- Holds a rubber buffer, 12 mm across and 12 mm long with an M3 screw, that stops a carriage at the end of a linear belt axis.
- Datum: the face behind the buffer, the axis's centre line, and the underside of the aluminium profile it stands in.
- Buffer axis: 38 mm up, on the centre line.
- Profile floor: 7 mm thick, flat for 10.5 mm each side of the centre line. Its underside can be reached with tools. The walls are 21.5 mm from the centre line.
- The guide rail ends 22 mm in front of the datum face.
- A moving belt, 15 mm wide, passes through the stop's place between 22.9 and 26.6 mm up. A second run passes above 53 mm.
- Load: 300 N along the buffer's axis, from the motor's 220 N stall push and the arrest of the carriage.
- 1,200 a year, for dry workshops.

The belt runs straight through the place where the stop must stand, so the upright has a window of 18 x 9.5 mm. It leaves 1.5 mm beside the belt and nearly 3 mm above and below.

The window sets the thickness. At its lower edge 22 mm of width remains, with the 300 N acting 18 mm higher: 5,400 N mm on 33 mm³ gives 165 MPa in 3 mm S235. A 2 mm sheet would see about 370 MPa and bend.

The stop is an angle 40 mm wide, laser-cut and bent once. The foot points toward the carriage and ends 1 mm short of the rail. Two M4 threads in it take screws from below the profile, where nothing moves. The upright ends at 46 mm, under the upper belt run, and has an M3 thread for the buffer. Tumbling and zinc finish it.

The model, in build123d:

```python
"""End stop. It holds a buffer square to the carriage's end; the belt's lower run passes its window."""

import math
from build123d import *

FLOOR_T = 7
AXIS_H = 40
END_STOP, END_STOP_T, END_STOP_WINDOW = (24, 40, 46), 3, (18, 9.5)  # (foot, width, top)
END_STOP_SCREW_X, END_STOP_PITCH, BUFFER_Z = 12, 11, 38
HTD5 = dict(pitch=5, w=15, back=1.17, land=0.57, tooth=((1.5, 0), (0.6, 1.95)), groove=(3.25, 2.16), face=17, flange=1.5, hub=8)
DRIVE_TEETH = 20
UP = (0, 0, 1)
DOWN = (0, 0, -1)
FRONT = (1, 0, 0)
FAR = (0, 1, 0)
UNDER = (Align.CENTER, Align.CENTER, Align.MAX)


def at(x, y, z, way=UP, x_way=None):
    """A place whose z axis points the given way."""
    return Plane((x, y, z), x_dir=x_way or (FAR if abs(way[0]) == 1 else FRONT), z_dir=way).location


def grid(dx, dy, centre=(0, 0)):
    """The corners of a hole pattern: four, or two if one pitch is 0."""
    return sorted({(centre[0] + i * dx / 2, centre[1] + k * dy / 2) for i in (-1, 1) for k in (-1, 1)})


def on_z(points, z, way=UP):
    return [at(x, y, z, way) for x, y in points]


def holes(places, d, depth):
    with Locations(*places):
        Cylinder(d / 2, depth, align=UNDER, mode=Mode.SUBTRACT)


def windows(places, length, width, r, depth):
    with BuildSketch(*places) as outline:
        SlotOverall(max(length, width), 2 * r, 90 * (width > length)) if 2 * r == min(length, width) else RectangleRounded(length, width, r)
    extrude(outline.sketch, amount=-depth, mode=Mode.SUBTRACT)


def polygon(points, mode=Mode.ADD):
    turning = sum(a[0] * b[1] - b[0] * a[1] for a, b in zip(points, [*points[1:], points[0]]))
    Polygon(*(points if turning > 0 else points[::-1]), align=None, mode=mode)


def folded(points, t):
    """Section of bent sheet. The points run along one face, the metal lies on their left; inside radius t."""
    ways = [(Vector(b) - Vector(a)).normalized() for a, b in zip(points, points[1:])]
    lefts = [Vector(-w.Y, w.X) for w in ways]
    backs = [tuple(Vector(p) + (m + n) * t / (1 + m.dot(n)))[:2] for p, m, n in zip(points, [lefts[0], *lefts], [*lefts, lefts[-1]])]
    with BuildSketch() as section:
        polygon([*points, *backs[::-1]])
        for k in range(1, len(points) - 1):
            outer, inner = (points[k], backs[k]) if ways[k - 1].cross(ways[k]).Z > 0 else (backs[k], points[k])
            fillet(section.vertices().sort_by_distance((*inner, 0))[0], t)
            fillet(section.vertices().sort_by_distance((*outer, 0))[0], 2 * t)
    return section.sketch


def bent_along_y(points, t, y0, y1):
    extrude(Plane.XZ.offset(-y0) * folded(points, t), amount=y1 - y0, dir=FAR)


END_STOP_SCREWS = grid(0, END_STOP_PITCH, (END_STOP_SCREW_X, 0))

foot, width, top = END_STOP
belt_z = AXIS_H - DRIVE_TEETH * HTD5["pitch"] / math.tau + HTD5["land"]
with BuildPart() as stop:
    bent_along_y([(-END_STOP_T, top), (-END_STOP_T, FLOOR_T), (foot - END_STOP_T, FLOOR_T)], END_STOP_T, -width / 2, width / 2)
    windows([at(0, 0, belt_z, FRONT)], *END_STOP_WINDOW, 1, END_STOP_T)
    holes([at(0, 0, BUFFER_Z, FRONT)], 3, END_STOP_T)
    holes(on_z(END_STOP_SCREWS, FLOOR_T, DOWN), 4, END_STOP_T)

result = stop.part
```
